We need the foot of a floor-standing welding robot, 20 a year. Measured from the column's axis with x forward, the steel floor has M10 threads at the corners of a 350 mm square and 10 mm pins at y = ±125; the column on top is a steel drum of 356 mm outside diameter with an 8 mm wall and a flat back at x = −166. Before the robot is set down, a fitter works from below on eight M10 socket screws (16 mm heads) on a 146 mm circle, twelve M6 (10 mm heads) on a 313 mm circle starting 15 degrees from x, and two M5 at x = −105 and −135. The arm can tip the column with 3,900 N m in any direction, indoors among spatter and dust.

The plate has to spread a tipping moment to four corners and still let tools through. Worst is the diagonal: tipping about the drum's far edge, 425 mm away, one screw holds 3,900 / 0.425 = 9.2 kN. That screw sits 69 mm outside the drum, where the corner is about 170 mm wide. At 10 mm thick the bending stress is 9,200 × 69 / 2,830, about 225 MPa. S235 would leave little in hand beside a weld, so it is S355.

It is laser-cut, 372 mm square with 10 mm corners, which leaves 11 mm outside each hole's centre. The anchor holes are 11 mm and the pin holes 10 mm.

A 170 mm opening clears the M10 heads, which reach 162 mm. The twelve M6 and two M5 screws lie above solid plate, so each gets its own 13 mm hole, wide enough for head and driver. That keeps more of the plate than one large opening would.

The part in build123d (millimetres):

```python
"""Base plate."""

import math
from collections import namedtuple
from build123d import *

ARM_LEAN = 25
Bolts = namedtuple("Bolts", "pcd n m start", defaults=[0])
Ring = namedtuple("Ring", "od race bore high low top outer inner zero", defaults=[None])
SHOULDER_RING = Ring(332, 293, 250, 28, 4, 22, Bolts(313, 12, 6, 15), Bolts(270, 18, 6, 90 + ARM_LEAN), -30)
BASE_RING = SHOULDER_RING._replace(inner=Bolts(270, 18, 6, 10), zero=-90)
BASE_W, BASE_T, BASE_R = 372, 10, 10
ANCHOR_PITCH, ANCHOR_D = 350, 11  # for M10 screws of class 10.9, tightened to 65 N m in the cell's steel floor plate
BASE_OPENING = 170  # way in to the eight M10 screws
FLOOR_PINS, FLOOR_PIN_D = [(0, -125), (0, 125)], 10  # reamed for two pins in the floor
DRIVER_HOLE = 13
EARTH_SPOTS = [(-105, 0), (-135, 0)]
UP = (Align.CENTER, Align.CENTER, Align.MIN)


def sin(degrees):
    return math.sin(math.radians(degrees))


def cos(degrees):
    return math.cos(math.radians(degrees))


def polar(radius, degrees):
    return Vector(radius * cos(degrees), radius * sin(degrees))


def spots(bolts):
    return [tuple(polar(bolts.pcd / 2, bolts.start + 360 * k / bolts.n))[:2] for k in range(bolts.n)]


def rounds(at, d, z0, z1, mode=Mode.SUBTRACT):
    """Holes (or pins) between two levels."""
    with Locations(*[(x, y, min(z0, z1)) for x, y in at]):
        Cylinder(d / 2, abs(z1 - z0), align=UP, mode=mode)


with BuildPart() as plate:
    with BuildSketch():
        RectangleRounded(BASE_W, BASE_W, BASE_R)
        with GridLocations(ANCHOR_PITCH, ANCHOR_PITCH, 2, 2):
            Circle(ANCHOR_D / 2, mode=Mode.SUBTRACT)
    extrude(amount=BASE_T)
    rounds([(0, 0)], BASE_OPENING, 0, BASE_T)
    rounds([*spots(BASE_RING.outer), *EARTH_SPOTS], DRIVER_HOLE, 0, BASE_T)  # for the driver
    rounds(FLOOR_PINS, FLOOR_PIN_D, 0, BASE_T)

result = plate.part
```
